- Coloured lens behind the nose openings of a toy car. It spreads the light of three lamps and keeps fingers out.
- Datum: x toward the tail from 67 mm behind the front axle, y from the centre line, z from the ground.
- It lies against the inside of the body's nose. At z 16 that face is at x -111.7 on the centre line and -104.8 at y ±28.
- Openings to cover: the grille, y ±15.5, z 12.2 to 21.2, and an intake on each side out to y 39, z 10.5 to 21.
- Lamps: 3 mm LEDs, 5.1 mm high with a 1 mm flange, facing forward. The flanges' front faces are at x/y/z = -108.8/0/17.2 and -99.8/±28/16.
- Leads come from behind.
- 200,000 a year.

One lens for all three openings means one bond and three lamps fitted on the bench, so I run a single curved strip across the whole nose. It is moulded in polycarbonate, 1.25 mm thick, and follows the body's inner face with 0.05 mm for the adhesive. It reaches from z 10 to 21.9 and out to y 39.5, past the edges of the openings.

Behind it stand three sockets, 5.2 mm across, with 3.1 mm bores for the LEDs. Each flange stops on its socket's rear face, which sets the lamp's depth without a jig.

In front of each lamp is a dome with about 1 mm of material all over. For that, the tips of the core pins are rounded to a 1.3 mm radius, which still clears the LED's round tip. A bore with a sharp rim would leave only 0.5 mm there, under the dome's own rounding, and that is too thin for a lamp cover in a toy's nose. The middle dome stands some 2.7 mm proud of the lens, in the grille.

All bores run straight fore and aft, so the mould opens along the car and the core forms them.

The part in CadQuery (millimetres):

```python
"""Grille lens."""

import math
import cadquery as cq

WALL = 1.5
THIN = 1.3
GLUE = 0.05
DRAFT = 1
LED_SMALL = 3
NOSE_R, CORNER_R = 55, 8
# height, nose, corner, flank
ENDS = [
    (2, -118.2, (-106.5, 37), -85),
    (22, -116.6, (-101.5, 37), -82),
]
GRILLE_LEDS = [(-108.8, 0, 17.2), (-99.8, -28, 16), (-99.8, 28, 16)]


def ends(depth):
    """All that lies behind the nose, deeper than depth."""
    sections = []
    for z, nose, (x, y), flank in ENDS:
        outline = (
            cq.Sketch()
            .polygon([(nose, 0), (x, -y), (flank, -53), (0, -53), (0, 53), (flank, 53), (x, y), (nose, 0)])
            .vertices(">>X[1]")
            .fillet(CORNER_R)
            .reset()
            .vertices("<X")
            .fillet(NOSE_R)
            .reset()
            .wires()
            .val()
        )
        sections.append(outline.offset2D(-depth)[0].moved(cq.Location((0, 0, z))))
    return cq.Workplane(obj=cq.Solid.makeLoft(sections, True))


def turned(at, profile, rim):
    """A profile of (x, radius) points, turned about a lamp's axis, with its front rim rounded."""
    sketch = cq.Sketch().polygon(profile + profile[:1]).vertices("<X and (not <Y)").fillet(rim)
    return cq.Workplane("XZ", origin=at).placeSketch(sketch).revolve(360, (0, 0, 0), (1, 0, 0))


lens = (
    cq.Workplane("YZ", origin=(-95, 0, 0))
    .polyline([(39.5, 21.9), (39.5, 15), (37, 10), (-37, 10), (-39.5, 15), (-39.5, 21.9)])
    .close()
    .extrude(-25)
    .intersect(ends(WALL + GLUE))
    .cut(ends(WALL + THIN))
)

for at in GRILLE_LEDS:
    r = (LED_SMALL + 2.2) / 2
    rod = cq.Solid.makeCone(r, r + 9 * math.tan(math.radians(DRAFT)), 9, cq.Vector(*at), cq.Vector(-1, 0, 0))
    lens = lens.union(cq.Workplane(obj=rod).intersect(ends(WALL + 0.6)))

    # a dome over each lamp
    dome = [(-1, 0), (-1, LED_SMALL / 2 + 1.05), (-5.3, LED_SMALL / 2 + 0.95), (-5.3, 0)]
    lens = lens.union(turned(at, dome, 2.2))

    # the seat that a 3 mm LED is glued into; rounded, as a sharp rim would thin the dome
    seat = [(1, 0), (1, LED_SMALL / 2 + GLUE), (-2.8, LED_SMALL / 2 + GLUE), (-4.3, LED_SMALL / 2), (-4.3, 0)]
    lens = lens.cut(turned(at, seat, 1.3))

result = lens
```
